Fixed axle of a robot's hub motor wheel. Positions are z, outward from the tyre's middle plane.
- Clamp block: 16 mm bore, z -103 to -55; flat 6.5 from the axis, z -88 to -58.
- 17 mm bearings: z -28 to -16, kept by a circlip; z 15 to 25, sprung from a shim at 13.3. Lip seal behind the first.
- Stator hub: 20 H7, z -12.5 to 2.5, with a 6 x 14 key and a circlip.
- A 7 mm cable enters at -103, sealed by a rubber cone (11 to 9 mm, z -90 to -80) under a hollow M12x1 screw.
- Leads up to 2.4 mm leave on two opposite sides, z 4 to 13, through glued-in sleeving 0.3 mm thick that keeps them off the steel edges. Four wires reach the tip, where a board holder takes two M2 screws 12.5 apart.
- The back bearing must centre the wheel before its 36 mm magnets reach the equally long stator.
- 540 N at z 0; 18 N m.
- 10,000 a year.

Bending is worst where the clamp flat begins: 540 N × 58 mm = 31 N m on about 333 mm³, or 94 MPa. Pre-hardened 42CrMo4 carries that with a wide margin for knocks, and it can be turned and ground without later distortion from through-hardening.

A 23 mm collar separates the back bearing from the stator hub and gives both a face. The journal behind it runs to z -55, where it starts with a 1.5 mm lead-in. At full diameter it is still 1.5 mm longer than the stack, so the bearing is on it before the magnets meet the teeth.

Only the first 9.5 mm of the hub seat is pressed, at 20.035 mm. Ahead of that it is 19.97 mm, so the hub slides over the wire slots and on to the key.

The bore is 8 mm. Two opposite slots, 7.6 × 8.5 mm with 2.5 mm corners, let the leads out. The stub's end opens into the cone and the M12x1 thread. A small flat at the tip clocks the board holder.

CAD program (CadQuery, mm):

```python
"""Shaft."""

import math
import cadquery as cq

DRILL_POINT = 140
BACK_BEARING = (17, 40, 12)  # 6203-2RS C3, located both ways
BACK_BEARING_Z = -28
FRONT_BEARING_Z = 15
WAVE_WASHER = (21.6, 17.8, 0.3, 1.2)  # outside, inside, sheet, working height; 2.06 high when free
SHIM = (17, 24, 0.5)  # DIN 988, the washer's seat
HUB_CLIP_GROOVE = (19, 1.3)  # DIN 471, 20 x 1.2
SHAFT_CLIP_GROOVE = (16.2, 1.1)  # DIN 471, 17 x 1
COLLAR_Z = BACK_BEARING_Z + BACK_BEARING[2]
WASHER_Z = FRONT_BEARING_Z - WAVE_WASHER[3]
SHIM_Z = WASHER_Z - SHIM[2]
SHEETS = 72
SHEET_T = 0.5
STACK_L = SHEETS * SHEET_T
HUB_Z = -12.5
HUB_TOP = 2.5
STUB_D = 16  # for a 16 mm clamp block with one flat
STUB_Z = COLLAR_Z - STACK_L - 3  # the journal is longer than the stack: it centres the rotor before the magnets reach the teeth
SHAFT_END = STUB_Z - 48
STUB_FLAT = (6.5, STUB_Z - 33, STUB_Z - 3)  # from the axis, from z, to z
SHAFT_TIP = 27.5
SHAFT_BORE = 8
JOURNAL_D = 16.99  # g6: the inner rings stand still under the load, and slide on
COLLAR_D = 23
HUB_SEAT_D = 20
HUB_PRESS = 0.035  # p6 in H7: the stator's steel core also squeezes the aluminium hub, through its spokes, so it stays tight when hot
HUB_PRESS_Z = -3  # ahead of this the hub slides, over the wire slots and on to the key
HUB_SLIP = 0.03
TIP_FLAT = 7.5
M2_HOLE = (2, 0.4, 4.5, 6)
KEY = (6, 14)  # DIN 6885 A, 6 x 6 x 14
KEYWAY_W = 5.97  # P9 in the shaft
KEY_DEPTHS = (3.5, 2.8)  # in shaft and hub
KEY_Z = -5
WIRE_SLOT = (7.6, 8.5, 2.5)  # width, length, corner radius
WIRE_SLOT_Z = 8.4
GLAND_THREAD = (12, 1, 11.5, 13)  # thread, pitch, tapped depth, drilled depth
TAPER = (9, 10)  # small end, length
ENCODER_SCREW_R = 6.25
HOLDER_Z = 25.5


def slope(angle):
    return math.tan(math.radians(angle))


def turned(corners):
    """A solid of revolution about z, through corners (r, z)."""
    return cq.Workplane("XZ").polyline(corners).close().revolve(360, (0, 0, 0), (0, 1, 0))


def tapped_hole(thread, pitch, tapped, drilled):
    """What drill and tap take away below z = 0."""
    core = (thread - pitch) / 2
    return turned([(0, 1), (thread / 2, 1), (thread / 2, -tapped), (core, -tapped), (core, -drilled), (0, -drilled - core / slope(DRILL_POINT / 2))])


JOURNAL_R, HUB_SEAT_R, HUB_SLIP_R = JOURNAL_D / 2, (HUB_SEAT_D + HUB_PRESS) / 2, (HUB_SEAT_D - HUB_SLIP) / 2
SHAFT_BACK = [(STUB_D / 2 - 0.5, SHAFT_END), (STUB_D / 2, SHAFT_END + 0.5), (STUB_D / 2, STUB_Z), (JOURNAL_R, STUB_Z + 1.5), (JOURNAL_R, COLLAR_Z), (COLLAR_D / 2, COLLAR_Z)]
SHAFT_FRONT = [(COLLAR_D / 2, HUB_Z), (HUB_SEAT_R, HUB_Z), (HUB_SEAT_R, HUB_PRESS_Z), (HUB_SLIP_R, HUB_PRESS_Z + 0.5), (HUB_SLIP_R, SHIM_Z - 0.5), (HUB_SLIP_R - 0.3, SHIM_Z),
               (JOURNAL_R, SHIM_Z), (JOURNAL_R, SHAFT_TIP - 0.5), (JOURNAL_R - 0.5, SHAFT_TIP)]
GLAND_CORE_R = (GLAND_THREAD[0] - GLAND_THREAD[1]) / 2
TAPER_Z = SHAFT_END + GLAND_THREAD[3]
PLUG_SEAT = [(SHAFT_BORE / 2, TAPER_Z + TAPER[1]), (TAPER[0] / 2, TAPER_Z + TAPER[1]), (GLAND_CORE_R, TAPER_Z)]

thread_r, thread_z = GLAND_THREAD[0] / 2, SHAFT_END + GLAND_THREAD[2]
shaft = turned([*SHAFT_BACK, *SHAFT_FRONT, (SHAFT_BORE / 2, SHAFT_TIP), *PLUG_SEAT, (GLAND_CORE_R, thread_z), (thread_r, thread_z), (thread_r, SHAFT_END)])

for (floor, width), z in ((SHAFT_CLIP_GROOVE, BACK_BEARING_Z - SHAFT_CLIP_GROOVE[1]), (HUB_CLIP_GROOVE, HUB_TOP)):
    groove = cq.Workplane("XY", origin=(0, 0, z)).circle(COLLAR_D / 2).circle(floor / 2).extrude(width)
    shaft = shaft.cut(groove)

hole = tapped_hole(*M2_HOLE)
for y in (ENCODER_SCREW_R, -ENCODER_SCREW_R):
    shaft = shaft.cut(hole.translate((0, y, SHAFT_TIP)))

keyway = (
    cq.Workplane("YZ", origin=(HUB_SEAT_D / 2 - KEY_DEPTHS[0], 0, KEY_Z))
    .slot2D(KEY[1], KEYWAY_W, 90)
    .extrude(KEY[0])
)
wire_slot = (
    cq.Workplane("YZ", origin=(0, 0, WIRE_SLOT_Z))
    .box(WIRE_SLOT[0], WIRE_SLOT[1], 2 * HUB_SEAT_D)
    .edges("|X")
    .fillet(WIRE_SLOT[2])
)
shaft = shaft.cut(keyway).cut(wire_slot)

for level, start, end in (STUB_FLAT, (TIP_FLAT, HOLDER_Z - 0.3, SHAFT_TIP)):
    flat = cq.Workplane("XY", origin=(level, 0, start)).box(STUB_D, STUB_D, end - start, centered=(False, True, False))
    shaft = shaft.cut(flat)

result = shaft
```
